The tilt motor of a drone's camera sits inside one cheek of a metal yoke. Outside that cheek, leads cross in the open and need a cover.

Datum: the cheek's outer face, on the tilt axis.
- The cheek ends in a 74 mm disc, 3 mm thick.
- Four M3 screws on a 22 mm circle hold the motor through the cheek. They must clamp the cover too, with at most 2 mm of it under their heads.
- An 8 mm camera cable enters along the axis, through a rubber bush in the cheek. The bush's flange, 12.6 mm across and 1.5 mm thick, lies on the outer face.
- The motor's own 3 mm lead comes in at the disc's rear edge, runs 14 mm off the face and turns into a hole 22 mm above the axis.
- Sun, rain and spray mist; no load beyond its own weight and handling.

One per drone, 500 a year.

A round cup over the disc hides both leads and needs no fasteners of its own. It is moulded in ASA, which stands up to sun, and parted at its rim.

The cup is 20 mm high with a 2 mm wall. That leaves 18 mm inside, so the 3 mm lead can run 14 mm off the cheek and turn into its hole. A small notch in the rim lets the lead in. A 12 mm hole in the middle passes the camera cable.

The four motor screws sit in tubular bosses. Each boss has a deep counterbore that leaves a 2 mm floor at the cheek, so the screw clamps a short plastic thickness and stays short. The bosses just clear the central hole.

The wall and the counterbores taper for release. Thirty slim ribs run up the outside and stop short of the top, and the top edge is rounded.

A second notch in the rim drains the cup. Without it the lowest opening would be the central hole, 6 mm below the axis, so rain that gets in round the cable could stand up to 29 mm deep and would only seep out past the rim. The notch is at the lowest point, 4 mm wide and 3 mm high, and goes through both the wall and the foot of the rib that stands there; the wall's taper leads the water to it.

The part in CadQuery (millimetres):

```python
"""Tilt cap. Its rim lies on the cheek at z = 0; z points away from the cheek, x down and y to the rear."""

import math
import cadquery as cq

CLEAR = {3: 3.4, 4: 4.5, 5: 5.5, 6: 6.6, 8: 9}  # clearance holes
polar = lambda radius, angles: [(radius * math.cos(math.radians(a)), radius * math.sin(math.radians(a))) for a in angles]
GIMBAL_SCREWS = polar(11, range(45, 360, 90))
TILT_CAP_D, TILT_CAP_H, TILT_CAP_RIBS = 76, 20, 30


def cones(places, bottom, top, height):
    """Upright cones at the places of a workplane, from their bottom and top radii."""
    cone = cq.Solid.makeCone(bottom, top, height)
    return places.eachpoint(lambda place: cone.moved(place), True)


def cap_notch():  # for the tilt motor's lead
    return (
        cq.Workplane("XZ")
        .workplane(offset=-TILT_CAP_D / 2)
        .polyline([(-2.2, 0), (2.2, 0), (1.9, 5), (-1.9, 5)])
        .close()
        .extrude(5, both=True)
        .edges("|Y and >Z")
        .fillet(1.5)
    )


def cap_drain():  # at the lowest point, through the wall and the foot of a rib
    return (
        cq.Workplane("YZ")
        .workplane(offset=TILT_CAP_D / 2)
        .polyline([(-2, 0), (2, 0), (1.9, 3), (-1.9, 3)])
        .close()
        .extrude(5, both=True)
        .edges("|X and >Z")
        .fillet(1)
    )


r, h = TILT_CAP_D / 2, TILT_CAP_H
cap = (
    cq.Workplane("XZ")
    .polyline([(r - 1, 0), (r - 1.4, h), (6, h), (6, h - 2), (r - 3.4, h - 2), (r - 3, 0)])
    .close()
    .revolve(360, (0, 0), (0, 1))
    .faces(">Z")
    .edges(cq.selectors.RadiusNthSelector(-1))
    .fillet(2)
)
ribs = cones(cq.Workplane("XY").polarArray(r - 1.2, 0, 360, TILT_CAP_RIBS), 1.5, 1.2, h - 2.5)
screws = cq.Workplane("XY").pushPoints(GIMBAL_SCREWS)
bosses = cones(screws, 4.4, 4.7, h - 1)
head_bores = cones(screws, 3, 3.3, h - 2).translate((0, 0, 2))
screw_holes = screws.circle(CLEAR[3] / 2).extrude(h)

result = (
    cap.union(ribs)
    .union(bosses)
    .cut(head_bores)
    .cut(screw_holes)
    .cut(cap_notch())
    .cut(cap_drain())
)
```
